Please design the right side plate of a small walking robot's spine, 20 a year. It carries one end of every gear shaft but the motor's. In mm, x runs back from the middle crank, z up from the floor, y right from the centre plane.

- Crank journals 3.76: x −12, 0, 12 at z 20; a 0.8 hole 2.85 below each, which a thinner timing wire slips through
- Fixed pins 1.0: x −6, 6, 20.6 at z 20
- Turning pivots: 1.16 at (24.46, 15.40); 1.96 at (30.43, 16.01)
- Pillar spigots 2.0: (−25, 21.5), (−20.93, 21.5), (39.53, 21.5), (33.5, 25.5)
- Free passage for the motor shaft at (28, 21.5) and a screwdriver at x 23.5 and 32.5, z 21.5
- Boards soldered on top: level at z 23.5, x −30; falling 8° rearward from (36.2, 24.3)
- Servo tray glued below z 19.9, ahead of x −19

Pillar shoulders stand at y 2.6; a wheel turns from y 3.7. Journals press with up to 22 N. Gears are module 0.3.

Module 0.3 gears leave little room for error in centre distance, so the holes decide the process. I laser-cut the outline from 0.8 mm brass C260, then ream the bearing, pin and spigot holes in one jig. The sheet fits between y 2.6 and 3.7 and leaves 0.3 mm to the wheel.

Brass serves as the bearing itself: 22 N on 3.8 × 0.8 mm is 7.2 MPa. It also takes solder from the pillars and boards.

The plate is a bar 2.4 mm high with a lug at each crank and idler, and it widens to the rear for the reduction. The crank lugs have a radius of 2.6 mm, which leaves 0.7 mm above the 3.8 mm journal holes. Between x 22 and 34.6 the plate is open round the motor's shaft and screws, so the shaft and screwdriver pass. Short raised lands carry the boards; the edge beside them lies 0.3 mm lower, so that only the lands touch.

The part in FreeCAD (millimetres):

```python
"""Right cheek, drawn flat: x is the brief's x, y is its z, and z runs left from the outer face at the brief's y 3.4."""

import FreeCAD as App
import Part
from FreeCAD import Vector
from math import acos, atan2, cos, degrees, dist, radians, sin

LEFT, RIGHT = -1, 1
SIDES = (LEFT, RIGHT)
WIRE_D = 1.0  # rods, rails, pins, posts and copper-plated stays
FINE_PLAY, SEAT_PLAY, SCREW_PLAY = 0.03, 0.02, 0.2  # reamed bearings, reamed seats, screw holes
TRUE_SEAT = WIRE_D + SEAT_PLAY
CHEEK_T = 0.8
BAR_LOW, BAR_HIGH, CRANK_LUG_R, PIN_LUG_R = 14.8, 17.2, 2.6, 1.4
BAR_H = BAR_HIGH - BAR_LOW
NECK_X = -16.3
PILLAR_D, SPIGOT_D = 3.0, 2.0
PIVOT_Z = 21.5
FRONT_PIVOT_X = -18.0
REAR_PIVOT_X = 37.0
PIVOT_BUSH_L = 2.0
PILLAR_STEP = PIVOT_BUSH_L / 2 + FINE_PLAY + PILLAR_D / 2
FRONT_BUSH_X = FRONT_PIVOT_X - 0.4  # forward in its saddle, so that the pin's head behind it clears the front gear by 0.5
FRONT_PILLAR, REAR_PILLAR = (FRONT_BUSH_X - PILLAR_STEP, PIVOT_Z), (REAR_PIVOT_X + PILLAR_STEP, PIVOT_Z)
FRONT_POST, REAR_POST = (-25.0, PIVOT_Z), (33.5, 25.5)
HORN_X, HORN_LOW, HORN_HIGH, HORN_LUG_L = -30.5, 19.9, 23.5, 2.2
BOARD_GAP = 0.3  # the boards touch the cheeks only at their ground pads
PITCH, AXLE_Z = 12.0, 20.0
MODULE = 0.3
WHEEL_TEETH = 30
PINION_TEETH = 10
JOURNAL_HOLE = 3.8
TIMING_R, TIMING_D = 2.85, 0.8  # a wire through cheeks and gear holds each crank level while the frames are soldered
CRANKS_X = {"front": -PITCH, "middle": 0.0, "rear": PITCH}
IDLERS_X = (-PITCH / 2, PITCH / 2)
MOTOR_AT = (28.0, 21.5)
MOTOR_BOSS_D = 4.0
MOTOR_HOLES = 9.0
MOTOR_SCREW_D = 1.6
STAGE = MODULE * (WHEEL_TEETH + PINION_TEETH) / 2
TRANSFER_AT = (PITCH + 8.6, AXLE_Z)
PINION_HOLE = 1.2
FIRST_JOURNAL_HOLE = 2.0
SECOND_ANGLE = -50  # leaves a driver its way to both motor screws
SECOND_AT = (TRANSFER_AT[0] + STAGE * cos(radians(SECOND_ANGLE)), TRANSFER_AT[1] + STAGE * sin(radians(SECOND_ANGLE)))


def bearing(a, b):
    """Direction from shaft a to shaft b in the side view, in degrees."""
    return degrees(atan2(b[1] - a[1], b[0] - a[0]))


FIRST_ANGLE = bearing(SECOND_AT, MOTOR_AT) - degrees(acos(dist(SECOND_AT, MOTOR_AT) / (2 * STAGE)))
FIRST_AT = (SECOND_AT[0] + STAGE * cos(radians(FIRST_ANGLE)), SECOND_AT[1] + STAGE * sin(radians(FIRST_ANGLE)))
TAIL_AT = (36.2, 24.3)
TAIL_DROOP = 8
SHELF_X = (-0.4, 2.0, 5.2)  # the cheeks' lugs under the rear board, and their ends
TAIL = App.Placement(Vector(TAIL_AT[0], 0, TAIL_AT[1]), App.Rotation(Vector(0, 1, 0), TAIL_DROOP))
PILLARS = (FRONT_POST, FRONT_PILLAR, REAR_POST, REAR_PILLAR)
GEAR_PINS = (*[(x, AXLE_Z) for x in IDLERS_X], TRANSFER_AT)
MOTOR_SCREWS = [(MOTOR_AT[0] + way * MOTOR_HOLES / 2, MOTOR_AT[1]) for way in SIDES]


def cheek_holes(side):
    """(place, diameter, whether it is reamed) of each hole in a cheek. The reamed ones fix every centre distance of the train."""
    holes = [((x, AXLE_Z), JOURNAL_HOLE, True) for x in CRANKS_X.values()] + [(at, TRUE_SEAT, True) for at in GEAR_PINS]
    holes += [(SECOND_AT, PINION_HOLE, True), (FIRST_AT, PINION_HOLE if side == LEFT else FIRST_JOURNAL_HOLE, True)]
    holes += [(at, SPIGOT_D + SEAT_PLAY, True) for at in PILLARS] + [((x, AXLE_Z - TIMING_R), TIMING_D, False) for x in CRANKS_X.values()]
    motor = [(MOTOR_AT, MOTOR_BOSS_D + SEAT_PLAY, True)] + [(at, MOTOR_SCREW_D + SCREW_PLAY, False) for at in MOTOR_SCREWS]
    return holes + motor * (side == LEFT)


def cheek_outline(side):
    """Head horn, neck, a low bar with a lug for each shaft, and the gearbox; the right cheek is open over the motor's screws."""
    lug_start, lug_end = (TAIL.multVec(Vector(x, 0, 0)) for x in SHELF_X[:2])
    step, shelf_end = (TAIL.multVec(Vector(x, 0, -BOARD_GAP)) for x in SHELF_X[1:])
    horn_top, horn_lug = HORN_HIGH - BOARD_GAP, HORN_X + HORN_LUG_L
    nape, throat = NECK_X + BAR_H / 2, NECK_X - BAR_H / 2
    horn = [(nape, BAR_HIGH), (nape, horn_top), (horn_lug, horn_top), (horn_lug, HORN_HIGH), (HORN_X, HORN_HIGH), (HORN_X, HORN_LOW), (throat, HORN_LOW), (throat, BAR_LOW)]
    keel = [(22.0, BAR_LOW), (23.0, 13.8), (32.2, 13.8), (36.0, 19.4), (shelf_end.x, 19.4)]
    shelf = [*[(p.x, p.z) for p in (shelf_end, step, lug_end, lug_start)], (lug_start.x, 27.4), (31.4, 27.4)]
    motor_wall = [(30.0, 25.0), (22.0, 23.8)]
    opening = [(31.4, 23.6), (34.6, 23.0), (34.6, 20.2), (32.2, 18.2), (22.0, 18.2), (22.0, 21.4)]
    points = [*horn, *keel, *shelf, *(motor_wall if side == LEFT else opening), (18.8, 21.4), (17.2, BAR_HIGH)]
    path = [Vector(x, y, 0) for x, y in points]
    start = path[0]
    edges = []
    # the lugs, from the rear forward along the top of the bar
    lugs = [(x, CRANK_LUG_R) for x in CRANKS_X.values()] + [(x, PIN_LUG_R) for x in IDLERS_X]
    for x, r in sorted(lugs, reverse=True):
        rear, front = Vector(x + r, AXLE_Z, 0), Vector(x - r, AXLE_Z, 0)
        edges += Part.makePolygon(path + [Vector(x + r, BAR_HIGH, 0), rear]).Edges
        edges.append(Part.Arc(rear, Vector(x, AXLE_Z + r, 0), front).toShape())
        path = [front, Vector(x - r, BAR_HIGH, 0)]
    edges += Part.makePolygon(path + [start]).Edges
    return Part.Face(Part.Wire(edges))


side = RIGHT

outline = cheek_outline(side)
plate = outline.extrude(Vector(0, 0, CHEEK_T))
for at, d, _ in cheek_holes(side):
    plate = plate.cut(Part.makeCylinder(d / 2, CHEEK_T + 2, Vector(at[0], at[1], -1)))

result = plate
Part.show(result)
```
